Three rollers lie in pockets of a freewheel's steel housing, open at the top. This part shuts them in. Heights run from the housing's underside.
- Housing: 95.3 mm across, 16.2 mm high; edge chamfers 1.2 mm at the top and 0.5 mm below. The pockets lie between 46 and 74 mm diameter.
- A 45 mm hub passes through the middle.
- Three screws are tightened after this part is on: heads 13 mm, in 14 mm counterbores on a 66 mm circle, at 0, 120 and 240 degrees. Their clamping must not depend on it.
- Oil leaves the housing's rim at height 9.5 mm, at 17 and 55 degrees and every 120 degrees on.
- A gear turns at 18 mm height. Below the housing are an 83 mm spigot and, at -5.5 mm, gear teeth.
- The rollers push on it with a few newtons only. It spins at 5,000 rev/min in engine oil.
- Quantity: 30,000 a year, at low cost.

With only a few newtons to hold, thin sheet is enough. The cover is a cup drawn from 0.8 mm DC01, soft enough to draw and then to roll.

It slips over the housing with 0.1 mm of play on the diameter. Its skirt starts 2 mm longer than the housing and is rolled under it, in to 92 mm. That holds it without fasteners and stays 4.5 mm clear of the spigot all round. The lid leaves 1 mm to the gear above.

The inside draw radius is 1.6 mm, twice the sheet. The middle is open to 46 mm for the hub.

Three windows of 16.5 mm clear the counterbores, so the screws clamp steel on steel and no sheet lies under their heads. Six 4 mm holes in the skirt let the oil out. All holes are pierced after the draw, so that drawing cannot distort them.

CAD program (FreeCAD, mm):

```python
"""Cover. A soft cup that closes the pockets; its skirt hangs straight until the housing is in."""

from math import acos, cos, degrees, radians, sin

import FreeCAD as App
import Part
from FreeCAD import Vector

ROLLER_D, ROLLER_L = 13, 13  # DIN 5402 bearing roller
HOUSING_Z = 26
SEAT_Z = 29  # the spigot's face; this and HOUSING_Z are heights above the end of the freewheel's shaft
RACE_D = 45
ROLLERS, END_PLAY = 3, 0.2
COVER_D, COVER_T, COVER_R = 97, 0.8, 1.6  # a drawn cup over the housing, and its inside radius
HEM_W, HEM_R, HEM_H = 2.5, 0.8, 2  # its edge, rolled under the housing: width, radius, and height before rolling
COVER_WINDOW_D, COVER_HOLE_D, COVER_HOLE_CIRCLE = 16.5, 2.6, 70
HOUSING_D = COVER_D - 2 * COVER_T - 0.1
HOUSING_BORE = RACE_D + 1
REGISTER_H = SEAT_Z - HOUSING_Z
HOUSING_H = REGISTER_H + ROLLER_L + END_PLAY
SCREW_CIRCLE = 66
POCKET_ANGLE = 72
ROLLER_ANGLE = -20
ROLLER_Z = REGISTER_H + ROLLER_L / 2
ROLLER_X = (RACE_D + ROLLER_D) / 2 * cos(radians(ROLLER_ANGLE))
POCKETS = [POCKET_ANGLE + k * 360 / ROLLERS for k in range(ROLLERS)]
RIM_HOLE_D = 4
ENTRY_ANGLE = -degrees(acos(ROLLER_X / (HOUSING_D / 2)))
DRAIN_ANGLE = -17
RIM_HOLES = [pocket + angle for pocket in POCKETS for angle in (ENTRY_ANGLE, DRAIN_ANGLE)]

rolled = True

outer_r, inner_r, top = COVER_D / 2, COVER_D / 2 - COVER_T, HOUSING_H + COVER_T
outer_corner_r, outer_hem_r = COVER_R + COVER_T, HEM_R + COVER_T
corner_x, corner_z = inner_r - COVER_R, HOUSING_H - COVER_R
hem_x = inner_r - HEM_R


def lines(*points):
    return Part.makePolygon([Vector(x, 0, z) for x, z in points]).Edges


def arc(x, z, radius, start, end):
    angles = [radians(a) for a in (start, (start + end) / 2, end)]
    points = [Vector(x + radius * cos(a), 0, z + radius * sin(a)) for a in angles]
    return [Part.Arc(*points).toShape()]


if rolled:
    skirt = (
        lines((inner_r, corner_z), (inner_r, HEM_R))
        + arc(hem_x, HEM_R, HEM_R, 0, -90)
        + lines((hem_x, 0), (outer_r - HEM_W, 0), (outer_r - HEM_W, -COVER_T), (hem_x, -COVER_T))
        + arc(hem_x, HEM_R, outer_hem_r, -90, 0)
        + lines((outer_r, HEM_R), (outer_r, corner_z))
    )
else:
    skirt = lines((inner_r, corner_z), (inner_r, -HEM_H), (outer_r, -HEM_H), (outer_r, corner_z))

section = Part.Wire(
    lines((HOUSING_BORE / 2, HOUSING_H), (corner_x, HOUSING_H))
    + arc(corner_x, corner_z, COVER_R, 90, 0)
    + skirt
    + arc(corner_x, corner_z, outer_corner_r, 0, 90)
    + lines((corner_x, top), (HOUSING_BORE / 2, top), (HOUSING_BORE / 2, HOUSING_H))
)
cover = Part.Face(section).revolve(Vector(0, 0, 0), Vector(0, 0, 1), 360)

window = Part.makeCylinder(COVER_WINDOW_D / 2, COVER_T, Vector(SCREW_CIRCLE / 2, 0, HOUSING_H))
hole = Part.makeCylinder(COVER_HOLE_D / 2, COVER_T, Vector(COVER_HOLE_CIRCLE / 2, 0, HOUSING_H))
for k in range(ROLLERS):
    cover = cover.cut(window.rotated(Vector(0, 0, 0), Vector(0, 0, 1), k * 360 / ROLLERS))
for pocket in POCKETS:
    cover = cover.cut(hole.rotated(Vector(0, 0, 0), Vector(0, 0, 1), pocket + DRAIN_ANGLE))

rim_hole = Part.makeCylinder(
    RIM_HOLE_D / 2, 4 * COVER_T, Vector(HOUSING_D / 2 - 2 * COVER_T, 0, ROLLER_Z), Vector(1, 0, 0)
)
for angle in RIM_HOLES:
    cover = cover.cut(rim_hole.rotated(Vector(0, 0, 0), Vector(0, 0, 1), angle))

result = cover
Part.show(result)
```
